- Ends a drone's centre wing on the right; joins wing, tail boom and outer panel. 100 a year.
- Datum: X aft of the hinge line, Y from the aircraft's middle, Z from the wing's underside.
- Wing skins end at Y 485. Inside them are doublers, and 2 mm spars at X -153.5, -126.5 and -13.5. Four 6 × 2 mm carbon strips run on beside the two front spars, to Y 520.
- It continues the wing's section, X -210 to 60, to the joint at Y 525, which leans 1.5 degrees for dihedral.
- Boom tube: 22 mm, axis Y 505, Z 5, from X -101 aft; the boom's clamp begins at X 76. Leads of 3.5 mm run from the wing into the tube's front end and to the socket at the joint.
- Square to the joint, with heights taken at it: a 20 mm square bar at X -140, Z 16.5, 110 mm deep, with an M5 bolt from above 22 mm in; a 6 mm dowel at X -68, Z 19, 12 mm deep; a 12 mm socket at X -112, Z 19, 16 mm deep.
- Loads: 72 N·m from the boom, 134 N·m from the bar.

Three members meet here at different angles, inside a wing section. Machining that would waste most of a block, and 100 a year doesn't pay for a mould, so I sinter it in PA12.

Long engagement keeps forces low. The boom's tube is held over 177 mm, so 72 N·m becomes a pair of about 610 N. Its boss has a 1.9 mm wall under the wing and 1.7 mm inside it, and a 2.4 mm web ties it to the wing's upper surface.

The bar's sleeve reaches inboard between the two front spars and is bonded to them. A separate spigot enters 25 mm between the doublers. The four carbon strips run 35 mm into the hollows on either side of the bar. Each is glued flat to the outer wall and by one edge to the block round the bar, so wing bending passes into them by glue over that length.

Elsewhere it is a shell, mostly 1.3 to 1.5 mm thick. The hollow trailing edge has two 4 mm holes to let the powder out. The thin walls round the bar carry the highest load and should be tested first.

The model, in CadQuery:

```python
"""Right boom mount. Ends the centre wing: it holds the boom's stub, the joiner, the dowel and a socket. The stub runs forward to 24.5 mm behind the main spar and bears the boom's moment;
a web over it, and a spigot and a sleeve bonded between the doublers, hand that and the joiner's to the wing's box. The carbon strips are bonded in beside the joiner."""

import math
import cadquery as cq

GLUE = 0.1  # bond line
SKIN_GLUE = 0.15  # bond line inside a formed shell or a bent skin
WING_Z = 373
JOINT_Y = 525
DIHEDRAL = 1.5
ROOT_NOSE, SURFACE_CHORD = 210, 60  # chord ahead of the hinge line, and behind it
SKIN_T = 0.6
CHIN, NOSE, CROWN = [(5, 3), (11.5, 0), (26, 0)], [(5, 3), (-1.5, 6), (-1.4, 11), (4, 16)], [(4, 16), (17.5, 28.5), (55, 39), (120, 37), (ROOT_NOSE, 16)]
CENTRE_HALF = 485
SPAR_T = 2
REAR_SPAR_X = -13.5
CENTRE_SPAR_X = (-153.5, -126.5)
CAP_H = 6
CENTRE_CAP = (1040, 2)
DOUBLER_T = 0.6
MOUNT_SPIGOT = 25
JOINER_X = -140
JOINER_Z = 16.5
JOINER_W = 20
JOINER_ENDS = (-110, 120)
JOINER_PLAY, SOCKET_TOP = 0.3, 28
JOINER_BOLT_Y, JOINER_BOLT_Z = (-22, 105), 34
DOWEL_AT = (-68, 19)
WING_PLUG_AT = (-112, 19)
ROUND_PLUG_D = 12
SOCKET_L = 16
WEDGE_ANGLE = 12.4
WEDGE_H = 13.8
EDGE_H = 1.3
BOOM_Y = 505
BOOM_Z = 378
STUB_D = 22
WING_STUB_L = 220
WING_CLAMP_STUB = 43  # stub tube's reach
BOSS_D, BOSS_END = 26, 76
MOUNT_POCKET_X, POWDER_HOLE, POWDER_HOLE_AT = (-8, 44), 4, (15, 9)  # the boom mount's trailing edge is hollow beside the boss


def outer(tool):
    """Places a tool from the outer panel's frame, which begins at the joint."""
    return tool.rotate((0, 0, 0), (1, 0, 0), DIHEDRAL).translate((0, JOINT_Y, 0))


def sin(degrees):
    return math.sin(math.radians(degrees))


def cos(degrees):
    return math.cos(math.radians(degrees))


def middle(pair):
    return (pair[0] + pair[1]) / 2


def length(pair):
    return pair[1] - pair[0]


def block(x, y, z):
    """A box between pairs of coordinates."""
    return cq.Workplane("XY", origin=(x[0], y[0], z[0])).box(length(x), length(y), length(z), centered=False)


def turned(profile):
    """A solid of revolution about the boom's axis from the corners (radius, x) of its half section."""
    return (
        cq.Workplane("XZ", origin=(0, BOOM_Y, BOOM_Z - WING_Z))
        .polyline([(x, -r) for r, x in profile])
        .close()
        .revolve(360, (0, 0), (1, 0))
    )


def on_curve(poles, u, inset):
    """A point so far to the right of a Bezier curve."""
    points = [complex(x - ROOT_NOSE, z) for x, z in poles]
    while len(points) > 2:
        points = [a + (b - a) * u for a, b in zip(points, points[1:])]
    way = points[1] - points[0]
    point = points[0] + way * (u - 1j * inset / abs(way))
    return point.real, point.imag


def crown_height(x, inset=0):
    """Height of the upper skin at x."""
    shares = [0, 1.1]
    for _ in range(32):
        shares[on_curve(CROWN, middle(shares), inset)[0] > x] = middle(shares)
    return on_curve(CROWN, middle(shares), inset)[1]


def wedge_height(x, less=0):
    """The upper face of a control surface."""
    return (WEDGE_H - less - x * sin(WEDGE_ANGLE)) / cos(WEDGE_ANGLE)


def wing_section(y, inset=0, whole=False):
    """Round the wing ahead of the hinge line, or round the whole chord."""
    shares = [k / 12 for k in range(13)]
    nose = [on_curve(NOSE, u, inset) for u in shares]
    crown = [on_curve(CROWN, u, inset) for u in shares[:-1]] + [(0, crown_height(0, inset))]
    chin = [on_curve(CHIN, u, -inset) for u in reversed(shares)]
    rear = [(SURFACE_CHORD, EDGE_H), (SURFACE_CHORD, 0)] if whole else [(0, inset)]
    section = cq.Workplane("XZ", origin=(0, y, 0)).spline(nose, parameters=shares).spline(crown, parameters=shares)
    for point in rear + chin[:1]:
        section = section.lineTo(*point)
    return section.spline(chin, parameters=shares).close()


INSIDE = SKIN_T + SKIN_GLUE
DOUBLED = INSIDE + DOUBLER_T + GLUE


def crown_slope(x, inset):
    return crown_height(x + 0.5, inset) - crown_height(x - 0.5, inset)


def centre_cap_seats():
    """Where the lower and the upper strip begin, ahead of the front spar and behind the main spar."""
    inset, start, seats = DOUBLED + CENTRE_CAP[1] / 2, -CENTRE_CAP[0] / 2, []
    for x, way in zip(CENTRE_SPAR_X, (-1, 1)):
        x += way * (SPAR_T / 2 + GLUE + CAP_H / 2)
        seats.append(cq.Plane((x, start, inset), (0, 1, 0), (1, 0, 0)))
        x += way * abs(crown_slope(x, inset)) * CENTRE_CAP[1] / 2  # the upper strip leans with the crown
        seats.append(cq.Plane((x, start, crown_height(x, inset)), (0, 1, 0), (1, 0, crown_slope(x, inset))))
    return seats


BOX_X = (CENTRE_SPAR_X[1] + SPAR_T / 2 + GLUE, REAR_SPAR_X - SPAR_T / 2 - GLUE)


def joiner_way(start, end):
    """The square hole, with a lead-in at its mouth."""
    half = (JOINER_W + JOINER_PLAY) / 2
    way = block((JOINER_X - half, JOINER_X + half), (start, end), (JOINER_Z - half, JOINER_Z + half))
    lead_in = (
        cq.Workplane("XZ", origin=(JOINER_X, 0, JOINER_Z))
        .rect(2 * half + 1.2, 2 * half + 1.2)
        .workplane(offset=0.8)
        .rect(2 * half, 2 * half)
        .loft(ruled=True)
    )
    return way, lead_in


STUB_X = (BOSS_END + WING_CLAMP_STUB - WING_STUB_L, BOSS_END + WING_CLAMP_STUB)

inner = CENTRE_HALF
boss = [(0, STUB_X[0] - 50), (5, STUB_X[0] - 50), (BOSS_D / 2, STUB_X[0] - 2), (BOSS_D / 2, BOSS_END), (0, BOSS_END)]
sleeve, sleeve_end = (CENTRE_SPAR_X[0] + SPAR_T / 2 + GLUE, CENTRE_SPAR_X[1] - SPAR_T / 2 - GLUE), JOINT_Y + JOINER_ENDS[0] - 2.5
spigot = (BOX_X[0] + CAP_H + 0.3, BOX_X[1])


def within(inset, x, y):
    """The part of the wing's inside between pairs of coordinates."""
    return wing_section(y[0], inset).extrude(-length(y)).intersect(block(x, y, (0, 40)))


pocket = (
    cq.Workplane("XZ", origin=(0, inner + 1.5, 0))
    .polyline([(x, INSIDE + 0.7) for x in MOUNT_POCKET_X] + [(x, wedge_height(x, 0.7)) for x in MOUNT_POCKET_X[::-1]])
    .close()
    .extrude(inner + 1.5 - (JOINT_Y - 2))
)
powder_holes = (
    cq.Workplane("YZ", origin=(spigot[1] - 2, BOOM_Y, POWDER_HOLE_AT[1]))
    .pushPoints([(POWDER_HOLE_AT[0], 0), (-POWDER_HOLE_AT[0], 0)])
    .circle(POWDER_HOLE / 2)
    .extrude(MOUNT_POCKET_X[0] + 1 - (spigot[1] - 2))
)
dowel_wall = cq.Workplane("XZ", origin=(DOWEL_AT[0], 0, DOWEL_AT[1])).circle(11 / 2).extrude(15)
plug_wall = cq.Workplane("XZ", origin=(WING_PLUG_AT[0], 0, WING_PLUG_AT[1])).circle((ROUND_PLUG_D + 4) / 2).extrude(8)

hollow = (
    within(INSIDE + 0.5, (-ROOT_NOSE, CENTRE_SPAR_X[0] - SPAR_T / 2), (inner - 1, JOINT_Y - 2.5))
    .union(within(INSIDE + 0.7, (CENTRE_SPAR_X[1] + SPAR_T / 2, spigot[1] - 1.5), (inner + 3, JOINT_Y - 2.5)))
    .union(within(DOUBLED + 1.3, (spigot[0] + 1.5, spigot[1] - 1.5), (inner - MOUNT_SPIGOT - 1, inner + 4)))
    .union(pocket)
    .union(powder_holes)
    .cut(turned([(0, STUB_X[0] - 2), (BOSS_D / 2 - 0.2, STUB_X[0] - 2), (BOSS_D / 2 - 0.2, BOSS_END), (0, BOSS_END)]))
    .cut(block((STUB_X[0] - 2, 5), (BOOM_Y - 1.2, BOOM_Y + 1.2), (0, 40)))
    .cut(outer(dowel_wall))
    .cut(outer(plug_wall))
)

bolt_seat = cq.Workplane("XY", origin=(JOINER_X, JOINER_BOLT_Y[0], SOCKET_TOP - 1)).circle(11 / 2).extrude(JOINER_BOLT_Z - SOCKET_TOP + 1)
bolt_hole = cq.Workplane("XY", origin=(JOINER_X, JOINER_BOLT_Y[0], JOINER_Z)).circle(5.5 / 2).extrude(JOINER_BOLT_Z - JOINER_Z)

mount = (
    wing_section(inner, whole=True)
    .extrude(-(JOINT_Y - inner + 1))
    .cut(outer(block((-250, 100), (0, 10), (-20, 50))))
    .union(turned(boss))
    .union(within(DOUBLED + 0.05, sleeve, (sleeve_end, inner + 1)))
    .union(within(DOUBLED + 0.05, spigot, (inner - MOUNT_SPIGOT, inner + 1)))
    .union(outer(bolt_seat))
    .cut(outer(bolt_hole))
    .cut(hollow)
)
for tool in joiner_way(JOINER_ENDS[0] - 0.5, 1):
    mount = mount.cut(outer(tool))
mount = mount.cut(block((JOINER_X - 9.5, JOINER_X + 9.5), (sleeve_end - 1, inner), (SOCKET_TOP - 1, SOCKET_TOP + 2)))
for seat in centre_cap_seats():
    strip = cq.Workplane(seat).box(CENTRE_CAP[0] + 1, CENTRE_CAP[1] + 2 * GLUE, CAP_H + 2 * GLUE, centered=(False, True, True))
    mount = mount.cut(strip)

stub = turned([(0, STUB_X[0] - 6), (7, STUB_X[0] - 6), (7, STUB_X[0]), (STUB_D / 2 + GLUE, STUB_X[0]),
               (STUB_D / 2 + GLUE, BOSS_END - 0.5), (STUB_D / 2 + 0.6, BOSS_END), (0, BOSS_END)])
dowel = (
    cq.Workplane("XY", origin=(DOWEL_AT[0], 0, DOWEL_AT[1]))
    .polyline([(0, -14), (3.1, -14), (3.1, -0.8), (3.9, 0), (0, 0)])
    .close()
    .revolve(360, (0, 0), (0, 1))
)
socket = cq.Workplane("XZ", origin=(WING_PLUG_AT[0], 1, WING_PLUG_AT[1])).circle(ROUND_PLUG_D / 2 + GLUE).extrude(SOCKET_L + 2)

result = mount.cut(stub).cut(outer(dowel)).cut(outer(socket))
```
